Design the guard that keeps one quadcopter propeller off walls. Datum: the motor's axis, z = 0 on the arm's top face, x outward along the arm.

A 1.5 mm metal seat, 42 mm across, lies on the arm under your part. The motor stands at z = 4.5 on four metal sleeves, 6 mm across and 3 mm long, on a 19 mm circle at 45 degrees to the arm. Epoxy bonds the seat and the sleeves to your part. The motor's base is 30 mm across, and its 34 mm bell turns from z = 10 up. An M3 bolt head sits under its centre. Its three leads leave inward, side by side, 5.8 mm wide in all.

The propeller is 190 mm across, with blades between z = 29 and 38. Flat links to the neighbouring guards rest at z = 40.5, with M3 screws at x = 35.1, y = ±119.2.

It must take a 2.6 kg aircraft at 1 m/s without touching a blade. Stay within 150 mm of the axis. 80 a year.

A wall only comes from outside, so the guard is a 154 degree arc of ring on three spokes. At 80 a year a mould doesn't pay. PA12 printed from powder is tough and allows the curved spokes in one piece.

The ring's 124 mm radius leaves 25 mm to the blade tips. It tilts 8 degrees, so its ends rise 13 mm towards the links, where bosses hold threaded inserts. Its section is 7 x 9.5 mm; a groove from below, 3.4 mm wide, saves mass and leaves 1.8 mm walls, which thin to an edge over the lowest 3 mm, where the section is rounded.

The spokes, 7.5 x 6.5 mm, run about 17 mm under the blades and flare into the ring. The bump brings 1.3 J, and the bending it causes must be tested.

The hub's floor is 2.5 mm thick, with its top at z = 4, so the sleeves stand 0.5 mm proud and carry the motor's clamp. A 3 mm floor, flush with them, may not leave it to them: powder printing strays by about 0.3 mm and the glue lifts the floor a little more, so the motor can bear on nylon, which creeps and lets its screws slacken. The 0.5 mm takes up the printing's 0.3 mm and leaves 0.2 mm for the glue. A 7 mm hole clears the bolt head, and a gap in the rim lets the leads out.

The model, in build123d:

```python
"""Guard. The motor's axis is z, the arm points along +x, and the arm's top face is z = 0."""

import math
from build123d import *

FRAME_T = 1.5
INSERT_D = 4
INSERT_HOLE_L = 6.5
SPACER_D, SLEEVE_L, GLUE_GAP = 6, 3, 0.1
LEAD_IN = 0.3
ARM_W = 10
MOTOR_BASE_D = 30
MOTOR_PCD = 19
HUB_D, HUB_H, HUB_BORE, HUB_BOLT_HOLE = 41, 9, 35.5, 7
SLEEVE_PROUD = 0.5  # the motor bears on the sleeves, never on the nylon floor
HUB_FLOOR = FRAME_T + SLEEVE_L - SLEEVE_PROUD
RING_R, RING_W, RING_H, RING_HALF, RING_TILT, RING_Z = 124, 7, 9.5, 77, 8, 22
RING_GROOVE, GROOVE_FROM, GROOVE_TO = (3.4, 6.5), 5, 62  # between the spokes the ring is a channel, open below
SPOKE_W, SPOKE_H, SPOKE_BEND, SPOKE_ANGLE = 7.5, 6.5, 14, 68
FLARE = [(15, 5.5, 4.6), (7, 9, 4.6), (0, 18, 3.6)]  # a spoke widens into the ring: distance from the ring, width, depth
MIDDLE_SPOKE = [(17, 5.2), (36, 8), (53, 6), (63, 9.5), (100, 6.5), (RING_R, RING_Z)]  # radius, height
SIDE_SPOKE = [(17, 5.2), (36, 8.5), (53, 7), (63, 11), (104, 11.5), (RING_R, 33)]
BOSS_D, BOSS_ANGLE, BOSS_FROM, BOSS_TO = 9, 74, 31, 40.5
RING_CENTRE = (RING_R * (1 - math.cos(math.radians(RING_TILT))), 0, RING_Z + RING_R * math.sin(math.radians(RING_TILT)))
BOSS_X = RING_CENTRE[0] + RING_R * math.cos(math.radians(BOSS_ANGLE)) * math.cos(math.radians(RING_TILT))
BOSS_Y = RING_R * math.sin(math.radians(BOSS_ANGLE))
UP = (Align.CENTER, Align.CENTER, Align.MIN)


def polar(r, angle):
    return r * math.cos(math.radians(angle)), r * math.sin(math.radians(angle))


def spoke(stations):
    with BuildPart() as bar:
        with BuildLine(Plane.XZ) as path:
            FilletPolyline(*stations, radius=SPOKE_BEND)
        with BuildSketch(Plane(path.line @ 0, x_dir=(0, 1, 0), z_dir=path.line % 0)):
            RectangleRounded(SPOKE_W, SPOKE_H, 2)
        sweep(path=path.line)
        for back, width, depth in FLARE:
            with BuildSketch(Plane(path.line @ 1, x_dir=(0, 1, 0), z_dir=path.line % 1).offset(-back)):
                RectangleRounded(width, depth, 1.5)
        loft()
    return bar.part


MOTOR_SCREWS = [polar(MOTOR_PCD / 2, a) for a in (45, 135, 225, 315)]

middle, side = spoke(MIDDLE_SPOKE), spoke(SIDE_SPOKE)
ring = Pos(*RING_CENTRE) * Rot(0, RING_TILT, 0)
with BuildPart() as guard:
    with BuildSketch(Plane(ring * Rot(0, 0, -RING_HALF) * Rot(90, 0, 0))):
        with Locations((RING_R, 0)):
            RectangleRounded(RING_W, RING_H, 3.2)
    revolve(axis=Axis(ring), revolution_arc=2 * RING_HALF)
    for start in (-GROOVE_TO, GROOVE_FROM):
        with BuildSketch(Plane(ring * Rot(0, 0, start) * Rot(90, 0, 0))):
            with Locations((RING_R, -RING_H / 2)):
                SlotOverall(2 * RING_GROOVE[1], RING_GROOVE[0], rotation=90)
        revolve(axis=Axis(ring), revolution_arc=GROOVE_TO - GROOVE_FROM, mode=Mode.SUBTRACT)
    with Locations((BOSS_X, -BOSS_Y, BOSS_FROM), (BOSS_X, BOSS_Y, BOSS_FROM)):
        Cylinder(BOSS_D / 2, BOSS_TO - BOSS_FROM, align=UP)
    add(middle)
    for angle in (-SPOKE_ANGLE, SPOKE_ANGLE):
        add(side, rotation=(0, 0, angle))
    with BuildSketch(Plane.XZ) as hub:
        Polygon((0, FRAME_T), (HUB_D / 2, FRAME_T), (HUB_D / 2, HUB_H), (0, HUB_H), align=None)
        chamfer(hub.vertices().sort_by_distance((HUB_D / 2, HUB_H, 0))[0], LEAD_IN)
    revolve(axis=Axis.Z)
    with Locations((0, 0, HUB_FLOOR)):
        Cylinder(HUB_BORE / 2, 2 * HUB_H, align=UP, mode=Mode.SUBTRACT)
    with Locations((-HUB_D / 2, 0, HUB_FLOOR - 1)):
        Box(HUB_D - MOTOR_BASE_D, ARM_W, HUB_H, align=UP, mode=Mode.SUBTRACT)  # the phase wires leave here
    with Locations(*[(x, y, HUB_FLOOR) for x, y in MOTOR_SCREWS]):
        Hole(SPACER_D / 2 + GLUE_GAP, HUB_FLOOR)
    with Locations((0, 0, HUB_FLOOR)):
        Hole(HUB_BOLT_HOLE / 2, HUB_FLOOR)
    with Locations((BOSS_X, -BOSS_Y, BOSS_TO), (BOSS_X, BOSS_Y, BOSS_TO)):
        CounterSinkHole(INSERT_D / 2, INSERT_D / 2 + LEAD_IN, INSERT_HOLE_L, 90)

result = guard.part
```
